Leads leave a drone's nose through a slot in its plastic floor, one slot on each side. Spray and wash water must not come up past them. The leads already carry their lugs and plugs when they are laid in.

Measure from the slot's middle, x toward the craft's side.

- Slot: 51.2 x 27.2 mm, longer along x, corners R9.6.
- Leads, 2 mm above the floor, where they lean 19° toward the craft's side on their way down: 6 mm at (8.5, ±7.3) and (1, ±4); 4 mm at (17, ±7.3); 6.5 mm at (14.5, 0).
- Free floor: x from -32 to 29; ample in y.

The leads don't move in service, apart from vibration. 0 to 45 °C. We build 300 craft a year and each has two slots, left and right mirrored.

Finished lugs won't pass a closed grommet, so the seal must open. I use a flat patch of self-adhesive closed-cell foam, 4 mm thick, with a hole for each lead. A knife cut from the edge to each hole lets the lead in, and contact adhesive on the cut's two faces shuts it again behind the lead.

The patch is 57 x 33 mm with R12.5 corners. It overlaps the slot by 2.9 mm all round for the glue, and just fits the free floor along x.

Each hole is 1 mm smaller than its lead: 5, 3 and 5.5 mm. The closest two leave 3 mm between them, which the leads squeeze to 2.

Holes of the leads' own diameters wouldn't keep water out. Nothing would squeeze the foam onto the leads, and as they lean they shift 1.4 mm sideways within its 4 mm, which would open gaps of up to 0.6 mm at its faces. The smaller holes take 0.5 mm off that all round. At most 0.1 mm is left at the faces, and between them the foam presses on the whole of each lead's girth. A lead in a tight hole also pries its cut open, which is why the cuts are glued.

The lead pattern is symmetrical about x. The right side's patch is therefore the left one turned half round, with its glue still facing down, and one piece does both. Cutting by laser needs no tool, which suits 600 small patches a year.

The part in build123d (millimetres):

```python
"""Cable seal."""

from collections import namedtuple
from functools import cache
from math import radians, tan
from build123d import *

WIRE_SLOT = (48, 24)
WIRE_SLOT_R = 8
CABLE_SEAL_T, CABLE_SEAL_LAP = 4, 4.5
CABLE_SEAL_SQUEEZE = 1  # each hole is this much smaller than its lead
PITCH = {3: 0.5, 4: 0.7, 5: 0.8, 6: 1, 8: 1.25, 12: 1.75}
REAM_STOCK = 0.3
Z = Vector(0, 0, 1)


def facing(at, up):
    return Plane(at, z_dir=up).location


Bore = namedtuple("Bore", "at along d depth kind sink", defaults=("clear", 0))


def drill(holes):
    """Cuts the holes from the part that is being built."""
    for h in holes:
        r, lead = h.d / 2, 0 if "blind" in h.kind or h.kind == "flat" else 0.01
        side = [(h.sink / 2, 0), (r, h.sink / 2 - r)] if h.sink else [(r, -lead)]
        side.append((r, h.depth + lead))
        if h.kind in ("tap blind", "ream blind"):  # the drill goes on beyond the tap or the reamer
            core, more = (r - PITCH[h.d] / 2, 2 * PITCH[h.d]) if "tap" in h.kind else (r - REAM_STOCK / 2, 1)
            side += [(core, h.depth), (core, h.depth + more)]
        tip = side[-1][1] + (side[-1][0] * tan(radians(31)) if "blind" in h.kind else 0)
        section = Face(Wire.make_polygon([(x, 0, z) for x, z in [(0, side[0][1]), *side, (0, tip)]]))
        add(facing(h.at, h.along) * Solid.revolve(section, 360, Axis.Z), mode=Mode.SUBTRACT)


def outline(corners, inset=0):
    """A face through corners (x, y) or (x, y, radius), moved inward by inset."""
    spots = [Vector(*c[:2]) for c in corners]
    turn = 1 if sum(a.cross(b).Z for a, b in zip(spots, spots[1:] + spots[:1])) > 0 else -1
    rounds = []
    for before, here, after, corner in zip(spots[-1:] + spots, spots, spots[1:] + spots[:1], corners):
        a, b = (here - before).normalized(), (after - here).normalized()
        radius = corner[2] - inset * turn * (1 if a.cross(b).Z > 0 else -1) if len(corner) > 2 and corner[2] else 0
        rounds.append((here + Z.cross(a + b) * (turn * inset / (1 + a.dot(b))), radius))
    with BuildSketch() as sketch:
        Polygon(*[at for at, _ in rounds][::turn], align=None)
        for at, radius in rounds:
            if radius > 0:
                fillet(sketch.vertices().sort_by_distance(at)[0], radius)
    return sketch.sketch.face()


def pad(face, plane, start, end, mode=Mode.ADD, taper=0):
    """Extrudes a sketch on that plane from start to end."""
    return extrude(plane.offset(start) * face, abs(end - start), plane.z_dir * (1 if end > start else -1), taper=taper, mode=mode)


def rect(x0, x1, y0, y1, r=0):
    return [(x0, y0, r), (x1, y0, r), (x1, y1, r), (x0, y1, r)]


def wire_slot(x=0, y=0, margin=0, size=WIRE_SLOT):
    return outline(rect(x - size[0] / 2, x + size[0] / 2, y - size[1] / 2, y + size[1] / 2, WIRE_SLOT_R), -margin)


SEAL_WAYS = [(8.5, -7.3, 6), (1, -4, 6), (1, 4, 6), (8.5, 7.3, 6), (17, -7.3, 4), (17, 7.3, 4), (14.5, 0, 6.5)]


@cache
def make_cable_seal():
    """Closed-cell foam over the opening in the nose's floor, with a hole for each lead. The knife cuts from the edge to the holes aren't drawn."""
    with BuildPart() as part:
        pad(wire_slot(margin=CABLE_SEAL_LAP), Plane.XY, 0, CABLE_SEAL_T)
        drill([Bore((x, y, 0), Z, d - CABLE_SEAL_SQUEEZE, CABLE_SEAL_T) for x, y, d in SEAL_WAYS])
    return part.part


result = make_cable_seal()
```
